Sliding contact that bridges two rows of tracks on a circuit board, to switch the frog of a model turnout. Each product holds two, so 80,000 are needed a year.

- Carrier: a flat plastic face 2.4 mm above the tracks, give or take 0.3 mm of play. It has two 1.4 mm studs, 2.8 mm apart.
- Tracks: two gold-plated rows, also 2.8 mm apart and in line with the studs. Contact is 9.8 mm from the line of the studs.
- Motion: up to 8 mm of sliding, along the tracks, both ways, 50,000 times, greased.
- Current: 5 A from one row to the other.
- Contact force: about 0.4 N at each point, with more than one point on each row.
- A second contact is fixed alongside, 6.2 mm from centre to centre.

Play of 0.3 mm either way calls for a soft, long spring, and 5 A calls for a good conductor. Phosphor bronze strip of 0.25 mm gives both, and at 80,000 a year a progressive die makes it in one pass. Hard gold over nickel suits the gold tracks.

The leaf leaves a flat root at 22.5° and turns down again at a rounded crown, which slides without digging in. Its end is slit into four fingers, 0.8 mm wide, two on each row; if one meets a speck of dirt the other still touches. The current crosses where the fingers join, so it stays out of the spring's root and the studs.

Four points at 0.4 N, 7.7 mm from the knee, bend the 4.8 mm leaf to 1.6 × 7.7 / (4.8 × 0.25² / 6) = 250 MPa. The root is 5.2 mm wide, which leaves 1 mm to the next contact, and has two 1.5 mm holes for the studs.

The knee is bent 6.5° further than the leaf sits. At 16° the crown would stand just 2.4 mm from the carrier's face, so it would touch the tracks with no force, and the play could leave it 0.3 mm clear of them. At 22.5° the free crown stands 0.87 mm higher, at 3.27 mm: 0.3 mm for the play, 0.35 mm to bend the leaf to 0.4 N on each finger, and the rest for the give of the root and the carrier.

The part in build123d (millimetres):

```python
"""Wiper. Its root lies on z = 0 with the stud holes on X; the leaf runs along +Y and is slit into four fingers at its end.

Drawn upside down and free, as it is bent: the carrier's face is z = 0, and the tracks at z = 2.4 press the crown back by 0.87.
"""

import math
from build123d import *

ARM_BACK = 14.7
WIPER_T = 0.25
ROW_PITCH = 2.8
FINGER_PITCH, FINGER_W, FINGER_L, FINGER_SLOT_R = 1.2, 0.8, 3.8, 0.15
FINGERS = [(row * ROW_PITCH + way * FINGER_PITCH) / 2 for row in (-1, 1) for way in (-1, 1)]
WIPER_ROOT_W, WIPER_ROOT_L = 5.2, 3.4
WIPER_FLAT, WIPER_TIP = 2.1, 0.8
WIPER_BEND_R, WIPER_ANGLE = 0.6, 16  # the angle at which the leaf sits on the tracks
WIPER_FREE = 6.5  # the knee is bent so much further, for the play and for 0.4 N on each finger
STUD_HOLE = 1.5
BOARD_X = 12.3  # the board's face with the tracks, from the same origin as ARM_BACK, the carrier's face


def sin(angle):
    return math.sin(math.radians(angle))


def cos(angle):
    return math.cos(math.radians(angle))


def area(x0, x1, y0, y1, radius=0, mode=Mode.ADD):
    """A rectangle between its edges, in the open sketch."""
    with Locations(((x0 + x1) / 2, (y0 + y1) / 2)):
        if radius:
            RectangleRounded(abs(x1 - x0), abs(y1 - y0), radius, mode=mode)
        else:
            Rectangle(abs(x1 - x0), abs(y1 - y0), mode=mode)


WIPER_RISE = ARM_BACK - BOARD_X
WIPER_RUN = (WIPER_RISE - WIPER_T - (2 * WIPER_BEND_R + WIPER_T) * (1 - cos(WIPER_ANGLE))) / sin(WIPER_ANGLE)
WIPER_W = FINGERS[-1] - FINGERS[0] + FINGER_W
FINGER_SLOTS = [(a + FINGER_W / 2, b - FINGER_W / 2) for a, b in zip(FINGERS, FINGERS[1:])]

radius = WIPER_BEND_R + WIPER_T / 2
with BuildPart() as wiper:
    with BuildSketch(Plane.YZ):
        with BuildLine():
            root = Line((0, WIPER_T / 2), (WIPER_FLAT, WIPER_T / 2))
            knee = JernArc(root @ 1, root % 1, radius, WIPER_ANGLE + WIPER_FREE)
            run = PolarLine(knee @ 1, WIPER_RUN, WIPER_ANGLE + WIPER_FREE)
            crown = JernArc(run @ 1, run % 1, radius, -2 * WIPER_ANGLE)
            tip = PolarLine(crown @ 1, WIPER_TIP, WIPER_FREE - WIPER_ANGLE)
        trace(line_width=WIPER_T)
    extrude(amount=WIPER_W / 2, both=True)
    with BuildSketch():
        for x0, x1 in FINGER_SLOTS:
            area(x0, x1, (tip @ 1).X - FINGER_L * cos(WIPER_ANGLE), (tip @ 1).X + WIPER_TIP, FINGER_SLOT_R)
    extrude(amount=2 * WIPER_RISE, mode=Mode.SUBTRACT)
    with BuildSketch():
        Rectangle(WIPER_ROOT_W, WIPER_ROOT_L)
    extrude(amount=WIPER_T)
    with Locations((-ROW_PITCH / 2, 0), (ROW_PITCH / 2, 0)):
        Hole(STUD_HOLE / 2)

result = wiper.part
```
